- The last gear of a robot's wheel drive, with the shaft that carries the wheel.
- Measure z outward along the axle from the gearbox's middle plane.
- Driving pinion: nylon, nine teeth, module 0.5, 20°, shift +0.5, tip radius 2.97 mm, 11.25 mm away, z = 5.1 to 7.85. Reduction 4:1; 0.064 N m at stall.
- Behind: an idling gear on the same axis ends at z = 5.5, and a wheel on the pinion's axis has its face at z = 5.1.
- Housing wall: 5.7 mm bore, z = 8.0 to 9.4.
- Robot wheel: pushed on from z = 11.0 to 18.5, standard 5.4 mm shaft with flats 3.6 mm apart. Up to 25 N acts at z = 25.8.
- Axle pin: hardened steel, 2 mm, running inward from z = 17, last 5 mm knurled to 2.12 mm. It turns with this part.
- 4,000 a year.

Gear and shaft are one acetal moulding, so no joint between them has to carry the wheel torque. Acetal runs well on the nylon pinion and in the plain housing bore.

The reduction sets 36 teeth, with a shift of -0.5 to suit the pinion. The gear fills z = 5.65 to 7.6, between the idling gear and the wall. At stall the mesh carries 0.064/0.009 = 7.1 N. One tooth taking it all at the tip bends to about 49 MPa, against about 65 for acetal: enough, with little to spare.

An 8 mm ring stands 0.25 mm proud of the gear and takes thrust, 0.15 mm from the wall.

The wheel load hangs well outside the bearing. The steel pin therefore reaches to z = 17, deep inside the wheel, and makes the flatted shaft up to about four times as stiff as solid acetal. Its knurl bites into a 1.92 mm seat. The shaft has 0.6° draft, with nominal sizes at z = 14.5.

The part in CadQuery (millimetres):

```python
"""Output gear."""

from math import acos, cos, pi, radians, sin, tan
import cadquery as cq

DRAFT = 0.6
PIN_PRESS = 1.92
PIN_SLIP = 2.04
KNURL_L = 5
AXLE_OUT = 17
SHAFT_D = 5.4
SHAFT_FLATS = 3.6
SHAFT_TIP = 18.5
SHAFT_ROUND = 10.3
SHAFT_GAUGE, SHAFT_CORE = 14.5, 1.2  # where its drafted sizes hold; the hole in its tip
MODULE = 0.5
PRESSURE = radians(20)
BACKLASH = 0.12
OUTPUT_TEETH = 36
LAST_SHIFT = 0.5
OUTPUT_TIP_R = 9.29
OUTPUT_Z = (5.65, 7.6, 7.85)  # back and face of the wheel, thrust ring
THRUST_D = 8


def polar(r, angle):
    return r * cos(angle), r * sin(angle)


def turned(profile):
    """A solid of revolution about z from (r, z) corners."""
    return cq.Workplane("XZ").polyline(profile).close().revolve(360, (0, 0, 0), (0, 1, 0))


def teeth(plane, module, count, shift, toward, tip, gap=False, thin=BACKLASH / 2):
    """An involute gear's outline, with a tooth (or a gap) toward the angle given."""
    pitch = module * count / 2
    base, root = pitch * cos(PRESSURE), pitch - module * (1.3 - shift)
    involute = lambda a: tan(a) - a
    half = lambda r: (pi / 2 + 2 * shift * tan(PRESSURE) - thin / module) / count + involute(PRESSURE) - involute(acos(min(1, base / r)))
    point = lambda r, side, k: polar(r, radians(toward) + (k + 0.5 * gap) * 2 * pi / count + side * half(r))
    middle = (2 * base + tip) / 3
    outline = plane.moveTo(*point(root, -1, 0))
    for k in range(count):
        if k > 0:
            outline = outline.lineTo(*point(root, -1, k))
        outline = (
            outline.lineTo(*point(base, -1, k))
            .threePointArc(point(middle, -1, k), point(tip, -1, k))
            .lineTo(*point(tip, 1, k))
            .threePointArc(point(middle, 1, k), point(base, 1, k))
            .lineTo(*point(root, 1, k))
        )
    return outline.close()


def drafted(size, z):
    """A size of the shaft, or of the wheel's bore, at z."""
    return size + 2 * (SHAFT_GAUGE - z) * tan(radians(DRAFT))


def shaft_end(start):
    """The journal and the double flat that carries a wheel."""
    r, flat = lambda z: drafted(SHAFT_D, z) / 2, lambda z: drafted(SHAFT_FLATS, z) / 2
    shaft = turned([(0, start), (r(start), start), (r(SHAFT_TIP - 0.5), SHAFT_TIP - 0.5), (r(SHAFT_TIP) - 0.4, SHAFT_TIP), (0, SHAFT_TIP)])
    side = (
        cq.Workplane("YZ")
        .polyline([(flat(SHAFT_ROUND), SHAFT_ROUND), (SHAFT_D, SHAFT_ROUND), (SHAFT_D, SHAFT_TIP),
                   (flat(SHAFT_TIP) - 0.3, SHAFT_TIP), (flat(SHAFT_TIP - 0.5), SHAFT_TIP - 0.5)])
        .close()
        .extrude(SHAFT_D, both=True)
    )
    return shaft.cut(side).cut(side.mirror("XZ"))


def axle_seat(mouth, floor):
    """A close way in for the axle pin, the seat of its knurl, and the core hole beyond."""
    r, neck = PIN_PRESS / 2, floor - KNURL_L - 0.3
    way = PIN_SLIP / 2 + (neck - mouth) * tan(radians(DRAFT))
    return turned([(0, mouth), (way + 0.2, mouth), (way, mouth + 0.2), (PIN_SLIP / 2, neck), (r, floor - KNURL_L), (r, floor),
                   (SHAFT_CORE / 2, floor), (SHAFT_CORE / 2 + (SHAFT_TIP - floor) * tan(radians(DRAFT)), SHAFT_TIP), (0, SHAFT_TIP)])


back, face, ring = OUTPUT_Z
wheel = teeth(
    cq.Workplane("XY", origin=(0, 0, back)), MODULE, OUTPUT_TEETH, -LAST_SHIFT, 90, OUTPUT_TIP_R, gap=True
).extrude(face - back)
thrust = cq.Workplane("XY", origin=(0, 0, face)).circle(THRUST_D / 2).extrude(ring - face)

result = wheel.union(thrust).union(shaft_end(ring)).cut(axle_seat(back, AXLE_OUT))
```
